- Houses the amplifier of an arm motor, right beside that motor.
- Datum: the face of the upright plate that carries the motor, and the motor's flat side.
- Motor: 76 mm square as far as 78 mm from the plate, with corners of 10 mm radius, so its sides are flat over 56 mm. Its leads come out of the flat side 60 mm from the plate and go straight to the amplifier.
- Plate: two 4.5 mm holes, 27 mm out from the motor's side and 36 mm apart, for M4 screws from behind.
- Amplifier board: 68 x 50 x 1.6 mm, M3 holes on 60 x 42 mm. Soldered pins stick out underneath. Its transistors cool through a soft pad, 22 x 26 x 3 mm, on the underside. Leads need 25 mm above it.
- Supply plug: M16 x 1.5 thread, 8 mm long.
- Room: a floor lies 45 mm below the motor's axis.
- Rain and dust; the robot's jolts.
- 80 a year.

The board's heat has to go somewhere, so the box is also its heat sink. I mill it from a block of 6061-T6, 86 x 62 x 54 mm, and leave 11 mm of metal behind the board.

The open side lies against the motor, which serves as the lid. Metal on metal, this lid would not keep out rain: the pocket and the motor's flat side both end 78 mm from the plate, so the end wall with the plug has nothing to lie on, and each long wall has only 1 mm before the motor's corner rounds away, by 0.5 mm at the wall's outer edge. So I bed the whole rim in neutral-cure silicone, which fills that wedge and spares the board's copper. Once the box is screwed on, a 3 mm fillet of it goes along the corner between that end wall and the motor's end face, within reach from the motor's free end. It needs a day or two to cure before it meets rain, and a knife to open the box again. The leads pass straight across, with no connector between. The main pocket is 40 mm deep, so 38 mm remain above the board for terminals and leads.

The board rests on the pocket's four corners, with an M3 thread in each. Between them the floor is 3 mm deeper. That frees the soldered pins and is just the thickness of the thermal pad, which so touches both transistors and metal.

The long walls are 4 mm. The end walls are 8 mm, because they hold threads: two M4 at the carrying plate, and at the other end a 16 mm hole for the plug, whose thread is as long as the wall is thick. At 62 mm the box is narrower than the motor and stays clear of the floor.

The model, in CadQuery:

```python
"""Servo box."""

import cadquery as cq


def grid(xs, ys):
    return [(x, y) for x in xs for y in ys]


def corners(dx, dy, x=0, y=0):
    return grid((x - dx / 2, x + dx / 2), (y - dy / 2, y + dy / 2))


PITCH = {3: 0.5, 4: 0.7, 5: 0.8, 6: 1, 8: 1.25}
SERVO_SCREWS = corners(60, 42)
SERVO_BOX, SERVO_BOX_SCREWS = (86, 62, 54), [(-18, 27), (18, 27)]


def tapped(plane, points, m, depth):
    """Blind threads, with the tap drill's run-out. A through thread is a hole of the major diameter."""
    core = m - PITCH[m]
    drilled = plane.pushPoints(points).circle(core / 2).extrude(depth + 2 * PITCH[m])
    return plane.pushPoints(points).circle(m / 2).extrude(depth).union(drilled)


def under_board(plane, height):
    """Room for the leads of a servo board, which rests on its four corners."""
    return (
        plane.rect(48, 54).extrude(height)
        .union(plane.rect(70, 34).extrude(height))
        .edges("|Z").fillet(4.5)
    )


def make_servo_box():
    """Its open side lies against a motor, bedded in silicone, with a fillet of it along the plug's end wall."""
    length, high, deep = SERVO_BOX
    base = cq.Workplane("XY", origin=(length / 2, 0, 0))
    seat = cq.Workplane("XY", origin=(length / 2, 0, deep - 14))
    front = cq.Workplane("YZ")
    rear = cq.Workplane("YZ", origin=(length - 8, 0, 0))

    body = base.rect(length, high).extrude(deep).edges("|Z").fillet(2)
    cavity = base.rect(length - 16, 54).extrude(deep - 14).edges("|Z").fillet(5)
    return (
        body
        .cut(cavity)
        .cut(under_board(seat, 3))
        .cut(tapped(seat, SERVO_SCREWS, 3, 8))
        .cut(front.pushPoints(SERVO_BOX_SCREWS).circle(4 / 2).extrude(8))
        .cut(rear.pushPoints([(0, 22)]).circle(16 / 2).extrude(8))
    )


result = make_servo_box()
```
